- Link a robot saddle's steel frame to the plate that carries its control console and handle.
- Datum: the centre of the 26 mm cable hole in the frame's front rib, on its upright front face.
- The centre of the console plate's 20 mm cable hole, on its underside, lies 269 mm ahead and 46 mm up. The plate is tilted, its normal pointing forward and 38° up.
- Three M6 screw heads, 10 mm across, lie under the plate on a 63 mm circle round its cable hole, one of them straight in front.
- Both neighbours are mild steel, 10 and 6 mm thick.
- The rider's 500 N on the handle acts square to the plate, 191 mm from the centre of its cable hole.
- One 7 mm and two 3 mm cables must run from rib to plate, hidden and safe from chafing.
- Under foam and covers, dry.
- 10 off per year.

The cables decide the form: a tube carries the load and hides them in one piece. I take 40 × 4 mm round tube in S235, which welds to both neighbours. Its 32 mm bore leaves room for three cables.

The handle bends it most at the console plate: 500 N × 0.191 m = 95 N m. The tube's section modulus is 3.7 cm³, so the stress is about 26 MPa. That leaves margin for the welds and for a rider who pulls sideways.

It runs straight between the centres of the two holes, 273 mm long on its axis and rising 9.8°. A bend would add a step and make threading harder. Each end is sawn to the face it meets: 9.8° off square at the rib and 28.2° at the plate. Both then sit flush all round, ready for a fillet weld, and the cuts set the plate's angle without a separate bracket.

At the plate's front the tube ends 3.8 mm from a screw head, so the weld's leg there must stay within 3 mm, ground back if need be. Even with 3 mm all round, the throat is 1.5 mm at the front and 95 N m stresses it to about 50 MPa; such welds bear over 100 MPa.

The rib's hole has no grommet, and the cables rest on its edges. Left sharp, they would chafe them. I ask the rib's designer to round both edges by 1 mm while the rib is still loose, as the front one can't be reached once the tube is welded on. The hole then widens to 28 mm at the rib's faces, which stays inside the tube's 32 mm bore, so the tube still stands on flat steel all round.

CAD program (FreeCAD, mm):

```python
"""Neck. The origin is the datum on the rib; Z runs along the tube to the console plate, 9.8 degrees above straight ahead, and X points up, square to it."""

import math
import FreeCAD as App
import Part
from FreeCAD import Vector


def tan(degrees):
    return math.tan(math.radians(degrees))


NOSE_AT, NOSE_SLOPE = (974, 50), 52
NOSE_NORMAL = Vector(math.sin(math.radians(NOSE_SLOPE)), math.cos(math.radians(NOSE_SLOPE)), 0)
RIBS = (400, 690)
RIB_THICK = 10
NECK_D = 40
NECK_WALL = 4
NOSE_THICK = 6


def tube(outer, inner, z0, z1):
    base = Vector(0, 0, z0)
    return Part.makeCylinder(outer / 2, z1 - z0, base).cut(Part.makeCylinder(inner / 2, z1 - z0, base))


NECK_FROM, NECK_TO = Vector(RIBS[1] + RIB_THICK, 0, 0), Vector(*NOSE_AT, 0) - NOSE_NORMAL * NOSE_THICK
NECK_RISE = math.degrees(math.atan2((NECK_TO - NECK_FROM).y, (NECK_TO - NECK_FROM).x))
NECK_MITRES = (NECK_RISE, NECK_RISE + NOSE_SLOPE - 90)

length = (NECK_TO - NECK_FROM).Length
neck = tube(NECK_D, NECK_D - 2 * NECK_WALL, -NECK_D, length + NECK_D)

# The space between the two mitres
corners = [
    Vector(-NECK_D, -NECK_D, -NECK_D * tan(NECK_MITRES[0])),
    Vector(NECK_D, -NECK_D, NECK_D * tan(NECK_MITRES[0])),
    Vector(NECK_D, -NECK_D, length + NECK_D * tan(NECK_MITRES[1])),
    Vector(-NECK_D, -NECK_D, length - NECK_D * tan(NECK_MITRES[1])),
]
between = Part.Face(Part.makePolygon(corners + corners[:1])).extrude(Vector(0, 2 * NECK_D, 0))

result = neck.common(between)
Part.show(result)
```
